- The upper shell of a spray arm that turns under a rack of dishes; a second one hangs above the rack. Water must reach the whole 500 × 500 mm rack, corners included, and must also turn the arm.
- Datum: the top face of the flat plate that closes the shell from below, on the turning axis. That plate is cut to the shell's outline.
- Water comes in at 0.6 bar from four 12 mm ports in the hub, 8.8 mm up.
- A bearing bush snaps into the shell's top. It needs a 37 mm hole, its groove is 1.4 mm wide, and its flange seats 20.8 mm up.
- Room: 280 mm radius; a rinse arm turns 32 mm up, its 40 mm hub 24 mm up.
- Water at 60 °C, detergent, scraps.
- 3,000 a year.

Drawing gives a smooth shell without seams in the spray face, and 3,000 a year can carry a small tool. The blank is 1.2 mm stainless 304, which fits the bush's groove.

The shell is 75 mm wide inside at the hub, where all the water passes, and tapers to 40 mm at the tips. A flange 16 mm out all round, its outer 12 mm flat, is seam welded to the floor plate and brings the length to 516 mm. A roller seam in two 1.2 mm sheets needs about 12 mm of flat; a flange 8 mm out would have only 4 mm, 8 mm too little. The arm sweeps a radius of 258 mm, inside the 280 mm. At the widest place the top, taken as a clamped strip, carries 0.06 × 75² / (2 × 1.2²) = 117 MPa.

Ten slots of 9 × 3 mm each cross a pressed dome, which spreads the jet into a fan along the arm. The two halves place them at different radii, from 45 to 224 mm, so each fills the other's gaps. The end slots sit 4 mm outward of their domes and throw toward the rack's corners.

Two 4 mm holes in opposite side walls, 195 mm out, push the arm round.

The part in FreeCAD (millimetres):

```python
"""Wash arm."""

import math

import FreeCAD as App
import Part
from FreeCAD import Vector

SHEET = 1.2
ARM_BORES = (35, 32)
ARM_H = 22
ARM_L = 222
ARM_ROOT = 38
ARM_TIP = 20
ARM_FLANGE = 16  # its outer 12 mm is flat, for the roller seam
ARM_R = 4
WASH_JETS, JET_L, JET_W, JET_OUT, DOME_R, DOME_H = (-220, -180, -140, -100, -60, 45, 80, 120, 160, 210), 9, 3, 4, 14, 3.5
DRIVE_JET, DRIVE_D = 195, 4
BUSH_WALL = 2.5
BOTH = (1, -1)
Y = Vector(0, 1, 0)
Z = Vector(0, 0, 1)


def pierce(part, normal, d, points, depth=10):
    """Holes in the part that is being built, to a depth on each side of the plane."""
    return part.cut([Part.makeCylinder(d / 2, 2 * depth, Vector(*p) - normal * depth, normal) for p in points])


def arm_outline(grow):
    end = ARM_L + ARM_TIP
    corners = [(0, -ARM_ROOT), (end, -ARM_TIP), (end, ARM_TIP), (0, ARM_ROOT), (-end, ARM_TIP), (-end, -ARM_TIP)]
    corners = [Vector(x, y, 0) for x, y in corners]
    normals = [(b - a).cross(Z).normalize() for a, b in zip(corners, corners[1:] + corners[:1])]

    arcs = []
    for i, corner in enumerate(corners):
        r = 200 if corner.x == 0 else ARM_TIP - 4
        n1, n2 = normals[i - 1], normals[i]
        centre = corner - (n1 + n2) * (r / (1 + n1.dot(n2)))
        middle = (n1 + n2).normalize()
        arcs.append([centre + n * (r + grow) for n in (n1, middle, n2)])

    edges = []
    for arc, following in zip(arcs, arcs[1:] + arcs[:1]):
        edges.append(Part.Arc(*arc).toShape())
        edges.append(Part.LineSegment(arc[2], following[0]).toShape())
    return Part.Face(Part.Wire(edges))


def arm_form(grow):
    """The pressed shape, solid down to its flange: the inside of the arm, or with grow its outside."""
    form = arm_outline(grow).extrude(Z * (ARM_H - 2 * SHEET))
    top = [e for e in form.Edges if min(v.Z for v in e.Vertexes) > 1]
    form = form.makeFillet(ARM_R + grow, top)
    form = form.fuse(arm_outline(ARM_FLANGE).extrude(Z * -SHEET))
    flange = [f for f in form.Faces if abs(f.CenterOfMass.z) < 1e-5][0]
    root = min(flange.Wires, key=lambda w: w.Length)
    form = form.makeFillet(3 * SHEET - grow, root.Edges).translated(Z * grow)

    dome_z = ARM_H - SHEET + DOME_H - DOME_R
    dome_r = DOME_R - SHEET + grow
    dome_start = math.degrees(math.asin((ARM_H - 3 * SHEET - dome_z) / dome_r))
    caps = [Part.makeSphere(dome_r, Vector(x, 0, dome_z), Z, dome_start, 90, 360) for x in WASH_JETS]
    return form.fuse(caps)


def jet_slot(x, depth=10):
    s, r, z = (JET_L - JET_W) / 2, JET_W / 2, ARM_H - depth
    a, b = Vector(x - s, -r, z), Vector(x + s, -r, z)
    c, d = Vector(x + s, r, z), Vector(x - s, r, z)
    edges = [
        Part.LineSegment(a, b).toShape(),
        Part.Arc(b, Vector(x + s + r, 0, z), c).toShape(),
        Part.LineSegment(c, d).toShape(),
        Part.Arc(d, Vector(x - s - r, 0, z), a).toShape(),
    ]
    return Part.Face(Part.Wire(edges)).extrude(Z * (2 * depth))


DRIVE_JETS = [(s * DRIVE_JET, s * (ARM_TIP + 3), ARM_H / 2 - SHEET) for s in BOTH]
JET_SLOTS = [WASH_JETS[0] - JET_OUT, *WASH_JETS[1:-1], WASH_JETS[-1] + JET_OUT]
ARM_HOLES = [bore + 2 * BUSH_WALL for bore in ARM_BORES]

arm = arm_form(SHEET).cut(arm_form(0))
arm = pierce(arm, Z, ARM_HOLES[1], [(0, 0, ARM_H)])
arm = arm.cut([jet_slot(x) for x in JET_SLOTS])
arm = pierce(arm, Y, DRIVE_D, DRIVE_JETS)  # their reaction turns the arm

result = arm.removeSplitter()
Part.show(result)
```
